- Moving block inside a lifter's mast: it joins ball nut, guide carriages and the cheeks that carry the head.
- Datum: the screw's axis at the block's mid-height; y rearward, mm.
- Two guide carriages: faces at y 26, 63 wide, centred 62 above and below; M5 at ±26.5 across, ±20 in height.
- Ball nut, from below: body 36 x 41, six M6 on a 47 circle, at 0, ±45, ±135 and 180 degrees from the x axis. Screw diameter 20.
- Cheeks and shims: inner faces at x ±36, rear edges at y -11; M8 at y -22, heights ±14 and ±42.
- End buffers: 20 diameter at x ±42, y 0, 3 kN a pair. Limit switches sense metal at x -38, y 28.
- At the top, a 44 bearing holder dips in 7.
- Room: x ±57 behind y -22; front limit y -35; height 210.
- Load: 0.94 kN lift, 2.9 kN at each carriage plus 1.2 kN sideways.
- Ten a year.

Everything meets in this block, so it is one milled piece of 6061-T6, 196 mm long. Splitting it would add joints between the nut and the guides.

Both carriages sit on one face, cut in a single pass, so they run on the rail without strain. Shoulders 2 mm high on either side locate them across.

In plan the block has two widths. The front is 72 mm wide, to fit between the cheeks. Behind it, wings reach 104 mm. The buffers strike the wings fully, and the limit switches read their rear faces. They keep 5 mm from the mast's walls.

A 24 mm bore clears the screw. Below, it opens to 36 mm for 42 mm to centre the nut. Above, a pocket of 46 x 8 mm receives the bearing holder when the buffers give. The M8 threads are 16 mm deep, twice the screw's diameter, as suits aluminium.

CAD program (CadQuery, mm):

```python
"""Slide."""

import math
import cadquery as cq

SIDES = (-1, 1)
PITCH = {5: 0.8, 6: 1, 8: 1.25}
LEAD_IN = 0.5


def tapped(plane, spots, m, depth):
    """Threads and their pilot drillings, going along the plane's normal."""
    pilot = round(m - PITCH[m], 1)
    threads = cq.Workplane(plane).pushPoints(spots).circle(m / 2).extrude(depth)
    pilots = cq.Workplane(plane).pushPoints(spots).circle(pilot / 2).extrude(depth + 2 * PITCH[m])
    return threads.union(pilots)


def circle_of(d, count, start=0):
    turns = [math.radians(start + 360 * k / count) for k in range(count)]
    return [(d / 2 * math.cos(a), d / 2 * math.sin(a)) for a in turns]


def corners(x, y):
    return [(i * x, j * y) for i in SIDES for j in SIDES]


def both_sides(half):
    """An outline from its right half."""
    return [*half, *[(-x, y) for x, y in reversed(half)]]


GUIDE_H = 30
GUIDE_W = 63
GUIDE_SCREWS = (26.5, 20)
MAST_FRONT = -50
SLIDE_L = 196
WEB_Y = 56
STRIP_H = 15
NUT_D = 36  # DIN 69051-5
NUT_L = 41
NUT_SPOTS = [p for a in (0, 45, 135) for p in circle_of(47, 2, a)]
HOLDER_SPIGOT = 44
TOP_FRONT = MAST_FRONT + STRIP_H + 2
SLIDE_X = 36
SLIDE_WING_X = 52
SLIDE_WING_Y = -10
SLIDE_FRONT = TOP_FRONT
SLIDE_SEAT = WEB_Y - GUIDE_H
SLIDE_REAR = SLIDE_SEAT + 2  # shoulders beside the ball carriages
SLIDE_BORE, NUT_SEAT = 24, NUT_L + 1
SLIDE_POCKET = (HOLDER_SPIGOT + 2, 8)  # room for the bearing holder while the buffers give
GUIDE_Z = 62
GUIDE_THREADS = tapped(
    cq.Plane.named("XZ", origin=(0, SLIDE_SEAT, 0)),
    [(x, s * GUIDE_Z + z) for s in SIDES for x, z in corners(*GUIDE_SCREWS)],
    5,
    12,
)
CHEEK_SCREW_Y = -22
CHEEK_SCREWS = (-42, -14, 14, 42)
CHEEK_THREADS = [
    tapped(
        cq.Plane(origin=(s * SLIDE_X, CHEEK_SCREW_Y, 0), xDir=(0, 0, 1), normal=(-s, 0, 0)),
        [(z, 0) for z in CHEEK_SCREWS],
        8,
        16,
    )
    for s in SIDES
]
NUT_THREADS = tapped(cq.Plane.named("XY", origin=(0, 0, -SLIDE_L / 2)), NUT_SPOTS, 6, 12)

slide = (
    cq.Workplane("XY")
    .polyline(
        both_sides(
            [
                (SLIDE_X, SLIDE_FRONT),
                (SLIDE_X, SLIDE_WING_Y),
                (SLIDE_WING_X, SLIDE_WING_Y),
                (SLIDE_WING_X, SLIDE_REAR),
                (GUIDE_W / 2, SLIDE_REAR),
                (GUIDE_W / 2, SLIDE_SEAT),
            ]
        )
    )
    .close()
    .extrude(SLIDE_L / 2, both=True)
    .faces("<Z")
    .workplane(origin=(0, 0, 0))
    .cboreHole(SLIDE_BORE, NUT_D, NUT_SEAT)
    .faces(">Z")
    .workplane(origin=(0, 0, 0))
    .hole(*SLIDE_POCKET)
    .faces("<Z")
    .edges("%CIRCLE")
    .chamfer(LEAD_IN)
)

for threads in (GUIDE_THREADS, *CHEEK_THREADS, NUT_THREADS):
    slide = slide.cut(threads)

result = slide
```
